Beside the hinged lid of a wafer tray, a small holder has to carry a bought M4 x 9 mm ball plunger that keeps the lid shut; one stands at each side of the lid, which makes 900 a year. From the wafer's axis and the top of the 1 mm steel tray plate, the lid's edge is 56 to the side, and the plunger lies square to that edge, 87 back and 3.5 up, with its nose set 0.3 from the edge on assembly and locked there. The ball pushes the holder back with up to 9 N and up with up to 5.2 N, the lid swings up past the holder, and there is room out to 96 to the side, 106 back and 8 up; the tray is wiped with isopropanol, and on the bench it can be reached from below, behind and the side.

The plunger must be adjustable and then stay put, so the block has an M4 thread right through it, open at the outer end for a key. An M3 thread from behind meets the plunger 3 mm from the block's inner face and takes a padded set screw to lock it.

The block is milled from 6061-T6 bar, 13.5 x 13 x 7. The plunger lies at mid-height, and two M2 threads run through, countersunk at both faces, so the same piece turned over serves the other side of the lid. That saves a second part number at 900 a year.

The M2 threads sit 4.5 in front of the plunger's axis, with 1.5 of metal both towards the plunger and towards the front face. Screws from below hold the block down. Tipping about the outer edge puts (9 × 3.5 + 5.2 × 13.7) / 10.5 = 10 N on the inner screw, which is little for an M2 thread.

CAD program (build123d, mm):

```python
"""Catch block. The plunger lies on its x axis. Turned over, it serves the other side.

The origin is on the plunger's axis at the block's inner face: 56.5 to the side and 87 back from the wafer's axis, 3.5 above the tray plate.
"""

from build123d import *

SIDES = (-1, 1)
CLEAR = {2: 2.4, 2.5: 2.7, 3: 3.4, 4: 4.5}  # clearance holes
RAIL_T = 1.2
RAIL_SCREW_Z = 5.7
TRAY_T = 1
BLOCK_H = 2 * (RAIL_SCREW_Z - RAIL_T - TRAY_T)  # the block's height, twice the plunger's 3.5 above the tray plate
CATCH_Y = 87
CATCH_W = 13.5
CATCH_L = 13
CATCH_LOCK = 3
CATCH_HOLES = [(3, -4.5), (10.5, -4.5)]
TAIL_Y = 93


def facing(point, normal):
    """A place whose z axis points along normal."""
    return Plane(origin=point, z_dir=normal).location


back = TAIL_Y - CATCH_Y
with BuildPart() as block:
    with Locations((0, back)):
        Box(CATCH_W, CATCH_L, BLOCK_H, align=(Align.MIN, Align.MAX, Align.CENTER))
    with Locations(Plane.YZ):
        Hole(4 / 2)
    with Locations(facing((CATCH_LOCK, back, 0), (0, 1, 0))):
        Hole(3 / 2, back)
    with Locations(*[facing((x, y, s * BLOCK_H / 2), (0, 0, s)) for x, y in CATCH_HOLES for s in SIDES]):
        CounterSinkHole(2 / 2, CLEAR[2] / 2, counter_sink_angle=90)

result = block.part
```
